Lower half of a lift-out aircraft battery. Datum: middle of the connector on the tub's underside; y rearward, z up.

Contents: three cells, together 32 wide, 89 long and 30.6 high, 204 g, from y 6 to 95. The connector needs a floor opening for its 16 x 6 mm nose.

The well in the aircraft runs from y -7 to 97.5. It is 36 mm wide, and 42.6 mm behind y 41.5. It has guide walls on each side, with faces 24.7 mm apart about y 70, from x 19 to 22 and up to z 13.8. The pack must be guided there.

The upper half is welded on at z 33. It already holds two latches at y 70, z 22. Their springs, 4.4 mm across, press on the tub's sides; before the tub goes in they stand 0.65 mm too far inward.

A full climb trebles the cells' weight. The case must meet UL 94 V-0. Yearly need: 60,000.

The fire rating and the welded joint settle the material: flame-retardant PC-ABS, which also welds well by ultrasound. The tub is injection moulded with a sprue in the floor. A flat rim would not weld reliably, so it carries an energy director 0.3 mm high and 0.6 mm wide at its foot, interrupted at the spring ramps. The program draws the tub as moulded; welding melts the director down to the rim at z 33.

At the rim it is 35.7 mm wide and 104.1 mm long. The sides taper by 0.6°, so it enters the well easily. With 1.2 mm walls, 32.6 mm remain inside at the floor for the 32 mm cells. The space ahead of the cells takes the connector, whose opening is 16.1 x 6.1 mm.

Two ribs on each side, 23.2 mm between centres, run between the well's guide walls with about 0.1 mm of play. They guide the pack beside the latches, where it is pulled.

The latch springs would catch on the rim as the tub goes in. A ramp on each side, 0.8 mm deep, 4.2 mm high and 6 mm wide, presses them to length. It leaves only 0.4 mm of wall at the rim there, which I accept over so short a width.

The model, in CadQuery:

```python
"""Battery tub as moulded; welding melts down the director on its rim. The brief's datum lies at (0, -51.5, 35.5) here; the axes point the same way."""

import math
import cadquery as cq

WALL = 1.2
PACK_FRONT, PACK_REAR = -58.3, 45.8
WELL_Z = 35.5
CAP_Z = 68.4
WELD_Z = CAP_Z + 0.15
TUB_W = 35.7
DIRECTOR = (0.3, 0.15, 0.75)  # energy director, under the upper half's walls: height, outer and inner edge from the tub's outside
GUIDES, GUIDE_W, GUIDE_X = (-11.6, 11.6), 1.6, 20.4  # ribs on each side of a latch
LATCH_Y = 18.5
SPRING_RAMP = (0.8, 4.5, 6)  # in the tub's rim, deeper than the free spring stands out: depth, length, width
PLUG_Y = -51.5
PLUG_W = 18
PLUG_L = 6


def slope(degrees):
    return math.tan(math.radians(degrees))


def outline(inset, z):
    """The tub's rounded outline at height z, set in by inset."""
    return (
        cq.Sketch()
        .rect(TUB_W - 2 * inset, PACK_REAR - PACK_FRONT - 2 * inset)
        .vertices()
        .fillet(max(1.6 - inset, 0.2))
        .reset()
        .moved(cq.Location((0, (PACK_FRONT + PACK_REAR) / 2, z)))
    )


def tiers(levels):
    """A solid through the tub's outline at several levels (height, inset)."""
    return cq.Workplane("XY").placeSketch(*[outline(inset, z) for z, inset in levels]).loft(ruled=True)


def tub_form(inset):
    top, bottom = WELD_Z + bool(inset), WELL_Z + inset
    return tiers([(top, inset), (bottom, inset + (top - bottom) * slope(0.6))])


def spring_ramp():
    """It presses the latch spring to length as the tub goes into the cap."""
    deep, long, wide = SPRING_RAMP
    x = TUB_W / 2 - deep
    ramp = [(x, WELD_Z), (x, WELD_Z + 1), (x + 2.5 * deep, WELD_Z + 1), (x + 2.5 * deep, WELD_Z - 2.5 * long)]
    return cq.Workplane("XZ", origin=(0, LATCH_Y, 0)).polyline(ramp).close().extrude(wide / 2, both=True)


def energy_director():
    """A ridge along the rim, 0.1 wide at its tip."""
    high, outer, inner = DIRECTOR
    lean = (inner - outer - 0.1) / 2
    ridge = tiers([(WELD_Z, outer), (WELD_Z + high, outer + lean)])
    return ridge.cut(tiers([(WELD_Z - high, inner + lean), (WELD_Z + 2 * high, inner - 2 * lean)]))


def guide_rib(y):
    x0, x1 = TUB_W / 2 - WALL, GUIDE_X + 0.3
    return (
        cq.Workplane("XY", origin=((x0 + x1) / 2, y, WELD_Z))
        .rect(x1 - x0, GUIDE_W)
        .workplane(offset=WELL_Z + 2 - WELD_Z)
        .rect(x1 - x0 - 2 * 0.3, GUIDE_W - 2 * 0.3)
        .workplane(offset=-0.8)
        .rect(x1 - x0 - 2 * 0.5, GUIDE_W - 2 * 0.5)
        .loft(ruled=True)
    )


tub = tub_form(0)
for y in GUIDES:
    rib = guide_rib(LATCH_Y + y)
    tub = tub.union(rib).union(rib.mirror("YZ"))
tub = tub.union(energy_director())  # before the ramps are cut, which interrupt it

ramp = spring_ramp()
tub = tub.cut(tub_form(WALL)).cut(ramp).cut(ramp.mirror("YZ"))

plug_hole = (
    cq.Workplane("XY", origin=(0, PLUG_Y, WELL_Z - 1))
    .rect(PLUG_W - 1.9, PLUG_L + 0.1)
    .extrude(3)
    .edges("|Z")
    .fillet(0.5)
)
result = tub.cut(plug_hole)
```
